An overload clutch in a hoist passes torque from a cone-bored gear to a brake plate. This part joins the two. Zero is the face of the snap ring at its outer end.

- Turns to and fro on a 25 mm shaft as the brake shuts and opens, up to 48° with new brake discs and 192° with worn ones. A second snap ring, 32 mm across, starts at 18.6 mm.
- Beyond that ring, from 20.7 to 32 mm, is a cam with a 61.94 mm rim, which can also steady it.
- Gear bore: 66 mm at 13.5 mm, widening to 80 mm at 27.5 mm.
- A disc spring pushes the gear on with 4 kN. It is held by an M40 × 1.5 shaft nut, inner face at 6.85 mm, and a tab washer with a 6 mm tongue reaching in to radius 17.5.
- Brake plate: face at 35.5 mm, three 6.3 mm sockets 7 mm deep at radius 36. It must be driven, yet slide 3 mm away as the discs wear, and come 1 mm nearer when the brake opens.
- Slips at 47 N m, in oil; the nut is turned on the bench until it does. 1,500 a year.

Everything is coaxial, so it is a turned part: a 40 mm threaded neck, the cone, and an 86 mm rim. A 62 mm counterbore swallows the cam and its snap ring and runs on the cam's rim, which steadies the hub far better than 18 mm of shaft alone.

The cone follows the gear's taper but is shifted 1 mm along it. At the small end the gear stands proud, so the spring presses on the gear only; at the large end 1 mm is left before the gear meets the rim.

Three 6 mm holes, 5.5 mm deep, take pressed dowels for the plate's sockets. Each carries 47 / (3 × 0.036) = 435 N and lets the plate slide. A 7 mm slot along the neck, 12 mm long and down to radius 17.2, takes the tongue. Its length is for setting the clutch. Friction in oil can be as low as 0.08, and 47 N m then takes 47 / (0.08 × (0.0368 / 0.447 + 0.0205)) = 5.7 kN on the cone and the spring's inner edge, with the nut some 0.7 mm further in. The round end of a 10 mm slot would stop the tongue 0.2 mm past the place given; this one lets it go 2.2 mm.

The spring force passes through a floor only 3.7 mm thick, so I choose 42CrMo4. The cone is induction-hardened and ground, as it has to slip without scoring.

The part in FreeCAD (millimetres):

```python
"""Clutch hub, along Z from its outer end; the brief's zero is at Z = 50."""

import FreeCAD as App
import Part
from FreeCAD import Vector

FIRST_STAGE = (63.5, 77.5)
BRAKE_D = 86
CAM = (70.7, 82)
CAM_D = 62
BALL = 11.5
RAMP_DEPTH = 4.5
RAMP_LEAD = 7.5
BALL_ANGLE = 24
BALL_Z = CAM[1] - RAMP_DEPTH + RAMP_LEAD * BALL_ANGLE / 360 + BALL / 2
PRESSURE_BACK = 2 * BALL_Z - CAM[1]
HUB_START = 50
HUB_FLOOR = CAM[0] - 2.5
HUB_END = PRESSURE_BACK - 2
CONE = (66, 80)
TAB_WAY = (7, 17.2, 62)
BRAKE_PIN = (6, HUB_END - 5.5)
CONE_SLOPE = (CONE[1] - CONE[0]) / 2 / (FIRST_STAGE[1] - FIRST_STAGE[0])
CLUTCH_HUB = [
    (19, HUB_START),
    (20, HUB_START + 1),
    (20, FIRST_STAGE[0] + 1),
    (CONE[0] / 2 + CONE_SLOPE, FIRST_STAGE[0] + 1),
    (CONE[1] / 2 + CONE_SLOPE, FIRST_STAGE[1] + 1),
    (BRAKE_D / 2 - 0.5, FIRST_STAGE[1] + 1),
    (BRAKE_D / 2, FIRST_STAGE[1] + 1.5),
    (BRAKE_D / 2, HUB_END - 0.5),
    (BRAKE_D / 2 - 0.5, HUB_END),
]
HUB_BORE = [
    (25.06 / 2 + 0.5, HUB_START),
    (25.06 / 2, HUB_START + 0.5),
    (25.06 / 2, HUB_FLOOR - 0.5),
    (25.06 / 2 + 0.5, HUB_FLOOR),
    (CAM_D / 2, HUB_FLOOR),
    (CAM_D / 2, HUB_END - 0.5),
    (CAM_D / 2 + 0.5, HUB_END),
]

points = [Vector(r, 0, z) for r, z in CLUTCH_HUB + HUB_BORE[::-1]]
profile = Part.Face(Part.makePolygon(points + points[:1]))
hub = profile.revolve(Vector(0, 0, 0), Vector(0, 0, 1), 360)

brake_pin = Part.makeCylinder(
    BRAKE_PIN[0] / 2, HUB_END - BRAKE_PIN[1], Vector(36, 0, BRAKE_PIN[1])
)
for angle in (0, 120, 240):
    hub = hub.cut(brake_pin.rotated(Vector(0, 0, 0), Vector(0, 0, 1), angle))

# way for the tab washer's tongue
half_width = TAB_WAY[0] / 2
left = Vector(-half_width, TAB_WAY[1], TAB_WAY[2] - half_width)
right = Vector(half_width, TAB_WAY[1], TAB_WAY[2] - half_width)
sides = Part.makePolygon([
    left,
    Vector(-half_width, TAB_WAY[1], HUB_START - 1),
    Vector(half_width, TAB_WAY[1], HUB_START - 1),
    right,
])
end = Part.Arc(right, Vector(0, TAB_WAY[1], TAB_WAY[2]), left).toShape()
tab_way = Part.Face(Part.Wire(sides.Edges + [end])).extrude(Vector(0, 5, 0))
hub = hub.cut(tab_way)

result = hub
Part.show(result)
```
